Design the back half of a hand-held pipette's housing, 20,000 a year. Heights are from the bench, distances from the plunger's upright axis. It meets the front half along the widest line, a base below, whose tongue reaches 1.5 mm up inside the wall, and a cap at height 129, where the 7.2 mm plunger passes. Two screws at height 101, 9.6 to each side, are driven from behind. They clamp lugs lying 7.5 to 11.5 ahead of the axis against the front half. The rear lugs run up to the cap, and the nozzle pushes them all back with up to 50 N. Two more, at height 36.5 and 13.5 to each side, come from the front and end in this part, behind an ear that reaches 1 behind the axis. It supports a 2.5 mm plate, 12 wide, with its underside at height 33 and its end 14.8 behind, against the downward pull of the coin screw that holds the base, and steadies a 3 mm wide tab at height 90, 16.5 to 18.5 behind. A 15.6 × 27 cell enters from below and lies crosswise at height 18.3, 22.5 behind; in a fall its contacts must be spared. The outside is wiped with ethanol.

At this volume an ABS injection moulding is the cheap way to join so many supports to one wall. The wall is 2 mm, and bosses and ribs all run forward, so that two plates can form them. Along the seam a lap 1 mm thick and 1.5 mm long reaches inside the front half.

The upper screws sit at the bottom of 5 mm wells that leave a 2 mm floor against the lugs. A 13 mm screw then does; from the outer face it would have to be about 40 mm long. The lower screws bite into 1.75 mm pilot holes.

Two upright ribs are hollowed to 16 mm round the cell and notched for the plate, which rests on them. Two further ribs stand 0.4 mm from the cell's flat end and 0.6 mm from its shoulder, and catch it in a fall before the contacts are crushed. A pair of ribs 3.2 mm apart takes the tab.

The model, in build123d:

```python
"""Rear shell."""

import functools
import math
from build123d import *

FORM = [
    (0, -34, 11, 18.5, 24.5, 7, 27, 25, 21),
    (5, -35.5, 12, 19, 25.5, 7, 28, 28, 23),
    (11, -37.5, 13, 19, 26, 7, 29, 37, 27),
    (17, -38.5, 13, 19, 25.5, 5, 29, 41, 27),
    (24, -37.5, 13, 18.5, 25, 2, 26.5, 39.5, 23.5),
    (31, -36, 12.5, 17, 22, 2.5, 23, 35.5, 20.5),
    (36, -34.5, 12.5, 16, 19.5, 4, 20.5, 25, 16),
    (41, -33, 12, 15.5, 18, 5, 18.5, 18, 13),
    (50, -31, 11, 15, 17, 5.5, 17.5, 17, 12),
    (60, -28, 8.5, 14.5, 17, 6, 18, 18, 12),
    (70, -25, 6, 14.5, 18, 7, 19.5, 19, 12.5),
    (80, -23.5, 5.5, 14.5, 19, 7.5, 21, 20.5, 13),
    (88, -23.5, 5.5, 14.5, 19.5, 8.5, 21.5, 21.5, 13.5),
    (93.5, -24.5, 5.5, 14.5, 19.5, 9, 21.5, 22, 14),
    (95.5, -31, 3.5, 13, 19.5, 9, 21.5, 22, 14),
    (96, -43, 2.5, 9.5, 19.5, 9, 21.5, 22, 14),
    (99.5, -48, 8.5, 11.5, 19.5, 9, 21.5, 22, 14),
    (106, -52, 10.5, 13, 19.5, 9, 21.5, 22, 14),
    (111.5, -52, 8.5, 12.5, 19, 9, 21.5, 22, 14),
    (115.5, -47, 4, 12, 18.5, 8.5, 20.5, 22, 14),
    (119.5, -40.5, 4, 11.5, 17.5, 8, 19.5, 22, 14),
    (123.5, -35, 4, 11.5, 16.5, 7, 18, 22, 14),
    (128, -26.5, 4, 11, 15.5, 6, 16.5, 22.5, 14.5),
    (132, -18, 3.5, 10.5, 14, 3, 15.5, 20, 12),
    (135.5, -13.5, 3, 8, 11, 1, 12.5, 13, 8),
    (137.5, -8, 2, 4.5, 6, 0, 6.5, 7, 4),
]
WALL = 2
LAP = 1.5
GAP = 0.1
SEAM = [(0.5, 0), (0.5, 26), (2.5, 38), (3.5, 55), (5.5, 79), (7.5, 102), (6.5, 118), (4.5, 129), (2, 140)]  # x, z: along the widest line
BASE_RIM = [(-25.5, 0, 68), (-24.5, 7, 65.5), (-23.5, 12, 56), (-21, 15, 45), (-16.5, 17, 38.5), (-9, 21, 33.5), (0.5, 24.5, 28),
            (9, 28, 19), (21, 28, 12.5), (33, 19, 11.5), (35, 0, 11.5)]  # where base and shells meet, from nose to heel
HEEL = [(-40, 27.9), (15, 27.2), (23, 26.7), (28.8, 23), (32.4, 16.4), (34.1, 7)]  # behind, the base's tongue stands upright on this outline
DECK_Z = 129
TOP_SCREW_Y, TOP_SCREW_Z, EAR_X, EAR = 9.6, 101, -11.5, 2  # upper shell screws, through bracket and cap legs
LOW_SCREW_Y, LOW_SCREW_Z = 13.5, 36.5  # lower shell screws, through the guide's ears
PILOT, PASS, BOSS = 1.75, 2.4, 4.6  # holes and boss for 2.2 tapping screws
RIB, CRADLE_Y = 1.1, 5.3  # ribs in the shells
SIDES = (1, -1)
BOARD_Z = 9.3
BOARD_T = 1.2
LEG_X = 10.5
CELL_D = 15.6
CELL_X = 22.5
CELL_Z = BOARD_Z + BOARD_T + CELL_D / 2
CELL_STOPS = (-13.9, 13)  # ribs just beyond the cell's flat end and its shoulder, which spare the clips in a fall
CLIP_W = 7
PLATE_Z = 33
PLATE_T = 2.5
STEM_D = 7.2
MOTOR_Z = 91
SHELF_X, SHELF_TAB = (-8.5, 16.5), 3  # the shelf's ends and its tab lie between ribs of the shells
PLATE_TAIL = (LEG_X + 4.3, CRADLE_Y + 0.8)  # rests in the rear shell's ribs, which take the coin screw's pull
CUT, KEEP = Mode.SUBTRACT, Mode.INTERSECT


def rod(d, start, end, draft=0.0):
    """A pin or hole between two points, which narrows by its draft."""
    way = Vector(end) - Vector(start)
    less = way.length * math.tan(math.radians(draft))
    place = Plane(start, z_dir=way)
    return Solid.make_cone(d / 2, d / 2 - less, way.length, place) if draft else Solid.make_cylinder(d / 2, way.length, place)


def block(x, y, z):
    """A box between limits."""
    return Solid.make_box(x[1] - x[0], y[1] - y[0], z[1] - z[0], Plane((x[0], y[0], z[0])))


def both_sides(half):
    """An outline from its +y half."""
    return [*half, *((p[0], -p[1], *p[2:]) for p in half[::-1] if p[1])]


def loop(half):
    """A smooth closed curve through the points of its +y half."""
    points = both_sides(half) + half[:1]
    return Edge.make_spline(points, [(0, half[1][1], 0)] * 2, parameters=list(range(len(points))), scale=False)


def subdivide(line, closed=False):
    ring = line[-1:] * closed + line + line[:closed]
    inner = [p for a, b, c in zip(ring, ring[1:], ring[2:]) for p in ((a + b * 6 + c) / 8, (b + c) / 2)]
    return inner if closed else [line[0], (line[0] + line[1]) / 2, *inner, line[-1]]


def sculpt(cage, inset=0):
    """The smooth solid in a cage of rings, with flat ends; inset gives the room behind a wall."""
    rings = [subdivide(subdivide(ring, True), True) for ring in cage]
    net = list(zip(*(subdivide(subdivide(list(line))) for line in zip(*rings))))
    rows = []
    for below, row, above in zip(net[:1] + net, net, net[1:] + net[-1:]):
        points = [p - (row[(k + 1) % len(row)] - row[k - 1]).cross(above[k] - below[k]).normalized() * inset for k, p in enumerate(row)]
        if inset and (row is below or row is above):
            points = [Vector(p.X, p.Y, row[0].Z - inset) for p in points]
        rows.append(points[-2:] + points[:-1])
    side = Face.make_surface_from_array_of_points(rows, tol=0.03)
    return Solid(Shell([side, *(Face(Wire([e])) for e in side.edges() if e.is_closed)])).fix()


@functools.cache
def form(inset=0):
    cage = []
    for z, front, nose, cheek, flank, widest, half, back, rump in FORM:
        reach = 0.3 * half
        flank_x = max(-10, (front + widest - reach) / 2)
        ring = [(back, rump), (widest + reach, half), (widest - reach, half), (flank_x, flank), ((front + flank_x) / 2, cheek), (front, nose)]
        cage.append([Vector(x, y, z) for x, y in both_sides(ring)])
    return sculpt(cage, inset)


def behind_seam(shift=0):
    with BuildPart() as room:
        with BuildSketch(Plane.XZ):
            with BuildLine():
                Spline(SEAM)
                Polyline(SEAM[-1], (SEAM[-1][0], 170), (90, 170), (90, -30), (SEAM[0][0], -30), SEAM[0])
            make_face()
        extrude(amount=60, both=True)
    return Pos(X=shift) * room.part


def below_base_rim(shift=0):
    """All under the rim, whose face runs level and square to the wall; shift moves it up and back."""
    rulings = [(min(max(x + 1, -5), 12), x, y, z) for x, y, z in BASE_RIM]
    edges = [loop([(pivot + (x - pivot) * k + shift, y * k, z + shift) for pivot, x, y, z in rulings]) for k in (0.1, 2)]
    return Solid.extrude(Face.make_surface_from_curves(*edges), (0, 0, -100))


def within_heel(grow=0, draft=0):
    with BuildPart() as room:
        with BuildSketch():
            Polygon(both_sides(HEEL)[::-1], align=None)
            offset(amount=grow, kind=Kind.INTERSECTION)
        extrude(amount=40, taper=-draft)
    return room.part


def ribs(x, length, height, y, z):
    """A pair of upright ribs about (y, z) and (-y, z), which thicken from their free edge at x toward a shell's wall."""
    with BuildPart() as blades:
        with BuildSketch(Plane.YZ.offset(x)):
            with Locations((y, z), (-y, z)):
                Rectangle(RIB, height)
        extrude(amount=length, taper=-0.55)
    return blades.part


with BuildPart() as shell:
    add(form())
    add(behind_seam(-LAP), mode=KEEP)
    with BuildPart(mode=CUT):  # leaves the lap
        add(block((-10, 20), (-40, 40), (5, 135)))
        add([behind_seam(), form(1)], mode=CUT)
    with BuildPart(mode=CUT):  # the room under the deck
        add(form(WALL))
        split(bisect_by=Plane((5, 0, DECK_Z - WALL)).rotated((0, 1, 0)), keep=Keep.BOTTOM)
    with BuildPart():  # screw wells and bosses
        for s in SIDES:
            add(rod(7, (24, s * TOP_SCREW_Y, TOP_SCREW_Z), (EAR_X + 2 * EAR, s * TOP_SCREW_Y, TOP_SCREW_Z), 0.55))
            add(rod(BOSS + 0.5, (24, s * LOW_SCREW_Y, LOW_SCREW_Z), (1, s * LOW_SCREW_Y, LOW_SCREW_Z), 0.6))
        for gap, z, height in ((0.05, TOP_SCREW_Z + 7, 9), (0.25, DECK_Z - 4.3, 5.6)):  # ribs that take the thrust of bracket and cap
            add(ribs(EAR_X + 2 * EAR + gap, 30, height, TOP_SCREW_Y, z))
        add(ribs(SHELF_X[1] + GAP, 6, 6, (SHELF_TAB + RIB) / 2 + GAP, MOTOR_Z - 1))  # a fork for the pump's shelf
        add(ribs(LEG_X, 31, 26, CRADLE_Y, CELL_Z + 13))  # cradle the cell and carry the plate's tail
        add(rod(CELL_D + 0.4, (CELL_X - 0.1, -9, CELL_Z), (CELL_X - 0.1, 9, CELL_Z)), mode=CUT)
        add([block((0, CELL_X), (-9, 9), (0, CELL_Z + 8.5)), block((0, PLATE_TAIL[0] + 0.3), (-9, 9), (PLATE_Z, PLATE_Z + PLATE_T + 0.3))], mode=CUT)
        for y in CELL_STOPS:  # with a lead-in below
            out = math.copysign(1, y)
            with BuildSketch(Plane.YZ.offset(CELL_X + CLIP_W / 2 + 0.5)):
                corners = [(0.8, -4.5), (1.5, -4.5), (1.5, 14), (0, 14), (0, -1.5)]
                Polygon([(y + out * u, CELL_Z + v) for u, v in corners][::int(out)], align=None)
            extrude(amount=15, taper=-0.55)
        add(form(0.9), mode=KEEP)
    for s in SIDES:
        add(rod(5, (24, s * TOP_SCREW_Y, TOP_SCREW_Z), (EAR_X + 3 * EAR, s * TOP_SCREW_Y, TOP_SCREW_Z), 0.55), mode=CUT)
        add(rod(PASS, (0, s * TOP_SCREW_Y, TOP_SCREW_Z), (EAR_X, s * TOP_SCREW_Y, TOP_SCREW_Z)), mode=CUT)
        add(rod(PILOT, (1, s * LOW_SCREW_Y, LOW_SCREW_Z), (16, s * LOW_SCREW_Y, LOW_SCREW_Z), 0.5), mode=CUT)
    add(rod(STEM_D + 0.8, (0, 0, DECK_Z - 3), (0, 0, DECK_Z + 1)), mode=CUT)
    split(bisect_by=Plane((4, 0, DECK_Z)).rotated((0, 0.7, 0)), keep=Keep.BOTTOM)
    add(below_base_rim(), mode=CUT)
    add(within_heel(GAP) & below_base_rim(LAP + 2 * GAP) & form(0.9), mode=CUT)  # rebate for the base's tongue

result = shell.part
```
